An overbed table stands on two parallel legs, and a single column rises between them. This part joins the legs and carries the column. Datum: the column's axis, at the column's foot; x points away from the bed.

- The column's foot covers x = -42 to 26 and y = ±30. Four M6 screws hold it from below, at x = ±15, y = ±24.
- The legs' inner faces are 355 mm apart, at y = ±177.5. They are upright from 20 to 5 mm below the datum, then curve away at a 9 mm radius. The legs are steel and can be welded.
- The floor is 45 mm below the datum. Beyond x = 58 the legs' sides are cut away for the castors.
- Load: 159 Nm tipping the column toward the bed, and 664 N down.
- The table's free end, 723 mm from the axis, may sink 10 mm at most through this part.
- Indoor use, wiped with disinfectant. 2,000 a year.

The column tips along the legs, so the plate between them is twisted, and stiffness decides its thickness. Each half takes 80 Nm over about 147 mm. At 8 mm thick it turns about 0.4 degrees, which lowers the free end by some 5 mm. A 5 mm plate would let it sink nearly 20 mm. Stress is modest: about 30 MPa in twist and 45 MPa in bending, so S235 steel will do.

The plate is a flat laser-cut blank with four drilled 6.6 mm holes for the M6 screws. The edge toward the bed is an arc. It leaves 125 mm of plate at the column and 163 mm at each leg, where the length is useful for the weld. The plate's upper edge faces the curved part of the leg, which opens a small groove for the weld metal. Powder coating follows welding, so the joints are covered too.

The part in OpenSCAD (millimetres):

```openscad
// Cross plate. z = 0 is its underside; the column's foot, the datum, is at z = 8.

$fn = 96;

BASE_W = 483;
LEG_W = 64;
PLATE_T = 8;
PLATE_W = BASE_W - 2 * LEG_W;
PLATE_BACK = 40;
PLATE_THROAT = -85;
PLATE_HORN = -123;
M6_CLEAR = 6.6;
INNER_PORTS = [for (x = [-15, 15], y = [-24, 24]) [x, y]];

y = PLATE_W / 2;

// The throat's arc runs from horn to horn through [PLATE_THROAT, 0].
throat_depth = PLATE_THROAT - PLATE_HORN;
throat_r = (y * y + throat_depth * throat_depth) / (2 * throat_depth);
throat_angle = asin(y / throat_r);
throat_arc = [
    for (i = [0 : $fn])
        let (a = throat_angle * (1 - 2 * i / $fn))
        [PLATE_THROAT - throat_r + throat_r * cos(a), throat_r * sin(a)]
];

module plate() {
    linear_extrude(PLATE_T)
        difference() {
            polygon(concat([[PLATE_BACK, -y], [PLATE_BACK, y]], throat_arc));
            for (p = INNER_PORTS)
                translate(p)
                    circle(d = M6_CLEAR);
        }
}

plate();
```
